Bait drops through an open shaft in the middle of a boat. This part is the shaft's wall. x is aft and y to starboard from its middle, z up from the keel; millimetres.

- It stands in an ABS roof, z 134 to 137, with an opening 245.6 x 219.6 and corners of radius 24, and is bonded there. An ABS collar, 262 x 234 outside and z 137 to 141, is bonded round it and lies on the roof as a flange.
- The cover's foam gasket, 261 x 235 and 12 wide, hangs to z 261 and wants 3 mm of squeeze. The cover's lip, 232 x 206, reaches down inside to z 246.
- It holds 4.5 litres, 5 kg, above door leaves at z 158.
- End walls: M14 bushes at y ±91, z 154; M4 screws at y 0, z 234, and at y 16, z 170 and 208. Aft wall only: M4 at y ±58.8, z 162.6 and 207.
- Side walls: M4 at x -17 and 5, z 240, and x -6, z 149, for brackets pulling up 100 N each. Port: a 10 mm lead-through at x 86, z 232.
- 150 a year, always damp.

The wall is a plain rectangular tube with many holes, and it must bond to ABS. So I rout one strip of 3 mm ABS with every hole in it but the bushes', bend it hot round a form and weld it shut. A laser would melt the edges, and its fumes from ABS hold hydrogen cyanide. The four bush holes end 2.9 mm from the bends, less than the sheet's thickness, and would be pulled out of shape; so they are bored after the weld, each facing pair in line, through a jig. A deep formed box would need draft, which would take volume and tilt the bushes.

Outside it measures 244 x 218, which leaves 0.8 mm a side in the opening for sealant. Inside it is 238 x 212 with 5 mm corners. From the leaves to the top that gives 238 x 212 x 106 = 5.3 litres, less what the cover's lip takes.

The top edge is at z 264, 3 mm above the gasket's free face.

Height must not depend on a fixture. The roof's opening has wide corners, so I cut the well's lower corners away by 24 mm along each wall and 3 mm high. These shoulders stand on the roof at z 137, and the walls between them reach down through it to z 134.

The model, in build123d:

```python
"""Hopper well. One strip, bent hot round a form and welded shut. Its origin lies on the keel line."""

import math
from build123d import *

WALL = 3
BOND = 0.1  # play round the bushes
ROOF_Z = 134
HOUSE_TOP_Z = 272
M4_HOLE = 4.5
FOAM_T, FOAM_SQUEEZE = 8, 3  # the gasket on the well, of soft closed-cell EPDM sponge
STUD_X = -6
COVER_BOLT_Z, COVER_BOLT_PITCH = 240, 22
COVER_FOOT_Z = 149
WELL, WELL_R = (238, 212), 5
WELL_X, WELL_Y, WELL_TOP = WELL[0] / 2 + WALL, WELL[1] / 2 + WALL, HOUSE_TOP_Z - WALL - FOAM_T + FOAM_SQUEEZE
GUSSET_R = 24  # the roof's opening has wide corners, on which the well stands
ROD_Z = 234
DIVIDER_BOLTS = [(16, 208), (16, 170)]
PLUG_X, PLUG_Z, PLUG_HOLE = 86, 232, 10  # blanked lead-through for the bait spreader
HINGE_Y = 91
HINGE_Z = 154
BUSH_D = 14
LEVER_R = 25
LINK_L = 50
LINK_W = 9
CRANK_R, CRANK_Y, CRANK_Z, OVER_CENTRE = 18, 41, 174, 6
PILLAR_D = 10
PILLAR_TOP_Z = 207


def polar(centre, radius, degrees):
    return (centre[0] + radius * math.cos(math.radians(degrees)), centre[1] + radius * math.sin(math.radians(degrees)))


def bearing_of(a, b):
    """The direction from one point to another, in degrees."""
    return math.degrees(math.atan2(b[1] - a[1], b[0] - a[0]))


def elbow(a, near, b, far):
    """The point left of the line a to b that lies near from a and far from b."""
    span = math.dist(a, b)
    return polar(a, near, bearing_of(a, b) + math.degrees(math.acos((near**2 + span**2 - far**2) / (2 * near * span))))


HINGE, CRANK = (HINGE_Y, HINGE_Z), (CRANK_Y, CRANK_Z)
CRANK_PIN = polar(CRANK, CRANK_R, -OVER_CENTRE)
LEVER_PIN = elbow(CRANK_PIN, LINK_L, HINGE, LEVER_R)
STOP_PILLAR = polar(CRANK_PIN, (LINK_W + PILLAR_D) / 2, bearing_of(CRANK_PIN, LEVER_PIN) - 90)  # the lower pillar on the aft wall, which stops the door's linkage when the door is shut
PILLARS = [(side * STOP_PILLAR[0], z) for z in (STOP_PILLAR[1], PILLAR_TOP_Z) for side in (-1, 1)]
SIDES = (-1, 1)  # port, starboard
CORNERS = [(end, side) for end in SIDES for side in SIDES]
BASE = (Align.CENTER, Align.CENTER, Align.MIN)
X, Y, Z = Vector(1, 0, 0), Vector(0, 1, 0), Vector(0, 0, 1)


def at_z(z):
    return Plane.XY.offset(z)


def put(at, z_dir=Z, x_dir=None):
    """The place of a piece whose z points along z_dir."""
    return Plane(origin=at, x_dir=x_dir or (X if abs(z_dir.X) < 0.01 else Y), z_dir=z_dir).location


COVER_BOLT_PLACES = [(-COVER_BOLT_PITCH / 2, COVER_BOLT_Z), (COVER_BOLT_PITCH / 2, COVER_BOLT_Z), (0, COVER_FOOT_Z)]

with BuildPart() as well:
    with BuildSketch(at_z(ROOF_Z)):
        RectangleRounded(2 * WELL_X, 2 * WELL_Y, WELL_R + WALL)
        RectangleRounded(*WELL, WELL_R, mode=Mode.SUBTRACT)
    extrude(amount=WELL_TOP - ROOF_Z)
    with Locations([(end * WELL_X, side * WELL_Y, ROOF_Z) for end, side in CORNERS]):  # shoulders
        Box(2 * GUSSET_R, 2 * GUSSET_R, WALL, align=BASE, mode=Mode.SUBTRACT)
    with BuildSketch(Plane.YZ):
        with Locations([(side * HINGE_Y, HINGE_Z) for side in SIDES]):
            Circle(BUSH_D / 2 + BOND)
        with Locations((0, ROD_Z), *DIVIDER_BOLTS):
            Circle(M4_HOLE / 2)
    extrude(amount=WELL_X, both=True, mode=Mode.SUBTRACT)
    with BuildSketch(Plane.YZ):
        with Locations(PILLARS):
            Circle(M4_HOLE / 2)
    extrude(amount=WELL_X, mode=Mode.SUBTRACT)
    with BuildSketch(Plane.XZ):
        with Locations([(STUD_X + u, z) for u, z in COVER_BOLT_PLACES]):
            Circle(M4_HOLE / 2)
    extrude(amount=WELL_Y, both=True, mode=Mode.SUBTRACT)
    with Locations(put((PLUG_X, -WELL_Y, PLUG_Z), -Y)):
        Hole(PLUG_HOLE / 2, WALL)

result = well.part
```
